- Job: hold eight spring contacts of an RJ45 socket in place, insulated, while their tails are soldered and for life.
- Datum (mm): y back from the socket's face, z up from the underside of its lugs (1.4 below its body), x from the centre.
- Springs: 0.48 wide, 0.45 thick, pitch 1.02, pushed in from the front. Flats of 1, 3, 5, 7 at z 16.15; of 2, 4, 6, 8 at z 14.55. Barbs 0.58 wide, one pitch more on 4 and 5, at y 12.1 (upper) and 9.2 (lower). Contacts 4 and 5 swap lanes from about y 5 to 15.
- Each spring turns down at y 1.5 and slopes back to a tip at y 9.3, which a plug lifts from z 10 to about 11.8. Tips must stay apart.
- Housing: pocket 12.3 wide, z 12.4 to 16.5, from y 1.1; free up to z 17.8 behind y 11.5. A notch 9.9 wide, z 10.8 to 12.4, opens at y 8.6, where the plug's body stops.
- Circuit board: front face at y 16.2, with solder joints.
- UL 94 V-0 asked; 500,000 a year.

Two levels of springs suggest grooves from two sides: the upper springs lie in grooves open to the top, the lower ones in grooves open to the underside. A two-plate mould then makes the piece in polycarbonate without slides.

A groove alone would let the springs lift out, so a bridge 1.2 long crosses each set. Blades of the opposite mould half reach through to form the tunnels. These are 0.5 wide, so the 0.58 barbs bite. In the middle, grooves and tunnels are one pitch wider for the two contacts that swap lanes.

The underside is hollowed up to z 14.3, to let the slopes rise. A comb hangs at y 8.6 with slots 0.6 wide, flared to 0.8 at the mouth, that keep the lifted tips apart; its front face also stops the plug. Both ends are set back 0.8 over the middle 8.6, clear of the spring noses and the solder.

Plain polycarbonate is V-2, which misses the V-0 asked. The carrier is therefore moulded in a flame-retardant polycarbonate rated V-0. The grade is unfilled, so it shrinks in the mould much as the plain one does, and the sizes stay the same.

The model, in CadQuery:

```python
"""Carrier, of unfilled flame-retardant polycarbonate, UL 94 V-0."""

from math import radians, tan
import cadquery as cq

DRAFT = 0.5
LEAN = tan(radians(DRAFT))
WALL = 1.1
PLAY = 0.1
HOUSING_L = 17.8
EDGE = 0.3
PORT_H = 6.8
PORT_Z = 5.6
PORT_L = 8.6
PITCH = 1.02
PIN_X = [(n - 3.5) * PITCH for n in range(8)]
SPRING_T = 0.45
SPRING_R = 0.9
HIGH_Z, LOW_Z, JOG_Y, JOG = 16.15, 14.55, 3.7, 45  # the even contacts step down behind the nose, which lessens their crosstalk
KNEE_Y = 1.5
COMB_W, COMB_SPLIT, COMB_TOP, COMB_MOUTH = 9.8, (10.8, 11.4), 12.2, 0.8  # half in the housing, half on the carrier
CARRIER_W, CARRIER_Z, CARRIER_SPLIT = 12.1, (PORT_Z + PORT_H, 16.4), 15
GROOVE, TUNNEL, BRIDGE_L, BRIDGE_T = 0.6, 0.5, 1.2, 1.1
BRIDGE_Y = {HIGH_Z: 12.1, LOW_Z: PORT_L + BRIDGE_L / 2}
HOLLOW_W, STAND_OFF = 8.6, 0.8
BOARD_T = 1.6
BOARD_Y = HOUSING_L - BOARD_T


def mirrored(half):
    """An outline from its right half."""
    return half + [(-x, y) for x, y in half[::-1]]


def comb_slots(comb, mouth, end):
    """A slot for each spring's tip, flared at its mouth to lead it in."""
    slot = mirrored([(GROOVE / 2, end), (GROOVE / 2, (2 * mouth + end) / 3), (COMB_MOUTH / 2, mouth)])
    return comb.push([(x, 0) for x in PIN_X]).polygon(slot + slot[:1], mode="s").reset()


def bridge_windows(level):
    """The tunnels that grip the springs: the high ones' are open downward, the low ones' upward."""
    places, way, mouth = (PIN_X[::2], 1, CARRIER_Z[0]) if level == HIGH_Z else (PIN_X[1::2], -1, CARRIER_Z[1])
    depth = abs(level - mouth) + TUNNEL / 2
    flare, length = 2 * depth * LEAN, BRIDGE_L + 4 * PLAY
    return (
        cq.Workplane("XY", origin=(0, BRIDGE_Y[level], mouth))
        .pushPoints([(x, 0) for x in places if abs(x) > PITCH])  # the wide tunnel takes in the middle one
        .rect(TUNNEL + flare, length)
        .pushPoints([(0, 0)])
        .rect(TUNNEL + PITCH + flare, length)
        .extrude(way * depth, taper=DRAFT)
    )


low, high = CARRIER_Z
nose, crown = WALL + PLAY + STAND_OFF, KNEE_Y + SPRING_R + SPRING_T / 2
floor, roof = HIGH_Z - SPRING_T / 2, LOW_Z + SPRING_T / 2
middle, length = (WALL + PLAY + BOARD_Y) / 2, BOARD_Y - WALL - PLAY
ends = [(0, -length / 2), (0, length / 2)]

# stands clear of the springs' noses and solder joints
upper_outline = (
    cq.Sketch()
    .rect(CARRIER_W, length)
    .vertices()
    .fillet(EDGE)
    .reset()
    .push(ends)
    .rect(HOLLOW_W, 2 * STAND_OFF, mode="s")
    .reset()
)
upper = (
    cq.Workplane("XY", origin=(0, middle, CARRIER_SPLIT))
    .placeSketch(upper_outline)
    .extrude(high - CARRIER_SPLIT, taper=DRAFT)
)
reach = CARRIER_SPLIT - low
lower_outline = cq.Sketch().rect(CARRIER_W, length).vertices().fillet(EDGE).reset()
hollows = (
    cq.Workplane("XY", origin=(0, middle, low))
    .pushPoints(ends)
    .rect(HOLLOW_W + 2 * reach * LEAN, 2 * (STAND_OFF + reach * LEAN))
    .extrude(reach, taper=DRAFT)
)
lower = (
    cq.Workplane("XY", origin=(0, middle, CARRIER_SPLIT))
    .placeSketch(lower_outline)
    .extrude(-reach, taper=DRAFT)
    .cut(hollows)
)
carrier = upper.union(lower)

# bridge over the high springs
carrier = carrier.union(
    cq.Workplane("XY", origin=(0, BRIDGE_Y[HIGH_Z], high)).rect(HOLLOW_W, BRIDGE_L).extrude(BRIDGE_T, taper=DRAFT)
)

# room for the springs to lift; it leaves a bridge under the low ones
for front, rear in (0, PORT_L), (PORT_L + BRIDGE_L, HOUSING_L):
    carrier = carrier.cut(
        cq.Workplane("XY", origin=(0, (front + rear) / 2, low))
        .rect(HOLLOW_W, rear - front)
        .extrude(LOW_Z - TUNNEL / 2 - low, taper=DRAFT)
    )

# comb, which is also the plug's upper stop
comb = cq.Sketch().push([(0, (COMB_SPLIT[1] + low) / 2)]).rect(COMB_W, low - COMB_SPLIT[1]).reset()
comb = comb_slots(comb, COMB_SPLIT[1], COMB_TOP)
carrier = carrier.union(cq.Workplane("XZ", origin=(0, PORT_L, 0)).placeSketch(comb).extrude(-BRIDGE_L))

jog_end = JOG_Y + (HIGH_Z - LOW_Z) / tan(radians(JOG)) + SPRING_R
for places, level, outline in [  # the high springs' grooves run along the top, the low ones' dive to the underside
    (PIN_X[::2], HIGH_Z, [(nose, low), (nose, floor - EDGE), (crown, floor), (BOARD_Y, floor), (BOARD_Y, high)]),
    (PIN_X[1::2], LOW_Z, [(BOARD_Y, low), (BOARD_Y, roof), (jog_end, roof), (jog_end, high)]),
]:
    groove = (
        cq.Sketch()
        .polygon([(0, high), (0, low), *outline, (0, high)])
        .push([(BRIDGE_Y[level], (low + high) / 2)])
        .rect(BRIDGE_L, high - low, mode="s")
        .reset()
    )
    for x in places:
        carrier = carrier.cut(
            cq.Workplane("YZ", origin=(x - GROOVE / 2, 0, 0)).placeSketch(groove).extrude(GROOVE)
        )
    carrier = carrier.cut(bridge_windows(level))

# double grooves for the crossed contacts
for level, (bottom, top) in (HIGH_Z, (floor, high)), (LOW_Z, (low, roof)):
    groove = (
        cq.Sketch()
        .push([(BOARD_Y / 2, (bottom + top) / 2)])
        .rect(BOARD_Y, top - bottom)
        .reset()
        .push([(BRIDGE_Y[level], (bottom + top) / 2)])
        .rect(BRIDGE_L, top - bottom, mode="s")
        .reset()
    )
    carrier = carrier.cut(
        cq.Workplane("YZ", origin=(-(GROOVE + PITCH) / 2, 0, 0)).placeSketch(groove).extrude(GROOVE + PITCH)
    )

result = carrier
```
